- Carries the wire feeder behind a welding robot's elbow.
- Datum: elbow axis along y; x rearward, z up.
- Feeder: base 84 wide, x 108 to 224, standing at z 108. Four M6 from below at x 120 and 210, y ±26. Its motor hangs out on one side, so that the weight acts at about x 185, y −40.
- The feeder's frame is live in welding; its base insulates it. Two M5 foot screws of the frame, with Ø8.5 heads, sit in the base from below at x 145 and 185, y −13. Their heads are live too, and end at z 109.
- Support: a steel plate, leaning 24.5°, whose face passes x 47 at z 105. Two upright steel gussets below, 3 thick, outer faces at y ±44.
- The support plate's upper screws, two M6 with Ø10 heads, sit at x 61, z 67, y ±14. They are driven square to that plate, from behind and above, after the bracket is joined up.
- Load 150 N, shaking included. Spatter and dust. 300 a year.

Support plate and gussets are steel, so the shelf is a flat S235 plate welded to them: laser-cut, 3.04 mm thick, and coated after welding. It is 88 mm wide, out to the gussets' outer faces, and ends at x 228, just behind the feeder's base.

The weight acts at about x 185, y −40, so the two feeder screws at y −26 carry 150 × 66 / 52 = 190 N. The rear one takes 190 × 65 / 90 = 137 N of that, 16.5 mm from the nearest gusset. On a strip 30 mm wide that bends the plate with about 49 MPa, a fifth of the yield strength of S235, so thin sheet is enough and needs no folded edge.

The window in the middle is there for assembly, and to keep the shelf away from the live foot screws. A line square to the leaning plate, from the screws at z 67, crosses the shelf near x 147. With a Ø10 head it needs the space from x 131 to 162, and 19 mm to each side. The window is 68 × 40 mm and starts at x 131, clear of the feeder's front screws. It runs on to x 199 for the live screws: solid sheet would lie 1 mm under their heads, where dust could bridge the gap. The window's edges stay at least 2.7 mm to the side of the heads, so it must not be shortened.

The model, in FreeCAD:

```python
"""Feeder shelf. x and y are the brief's; the underside is drawn at z = 0, and lies at z 104.96 in the brief."""

import FreeCAD as App
import Part
from FreeCAD import Vector
from math import cos, radians, sin

CLEAR = {3: 3.4, 4: 4.5, 5: 5.5, 6: 6.6, 8: 9, 10: 11, 12: 13.5, 16: 17.5}
SHEET = 3.04


def grid(us, vs):
    return [(u, v) for u in us for v in vs]


def oblong(x0, y0, x1, y1, r):
    box = Part.makeBox(x1 - x0, y1 - y0, SHEET, Vector(x0, y0, 0))
    uprights = [e for e in box.Edges if e.BoundBox.ZLength > SHEET / 2]
    return box.makeFillet(r, uprights)


ELBOW_BOSS = 85
SLOPE = 24.5  # of the rear face, which carries the feeder bracket

SHELF_TOP = 108
SHELF_END = 228
SHELF_HALF = 44
FEEDER_SPOTS = grid((120, 210), (-26, 26))


def bracket_face(z):
    """Where shelf and gussets meet the sloping bracket plate."""
    return (ELBOW_BOSS - 2 + SHEET - z * sin(radians(SLOPE))) / cos(radians(SLOPE))


plate = oblong(bracket_face(SHELF_TOP - SHEET), -SHELF_HALF, SHELF_END, SHELF_HALF, 1)
for x, y in FEEDER_SPOTS:
    plate = plate.cut(Part.makeCylinder(CLEAR[6] / 2, SHEET, Vector(x, y, 0)))
plate = plate.cut(oblong(131, -20, 199, 20, 6))

result = plate
Part.show(result)
```
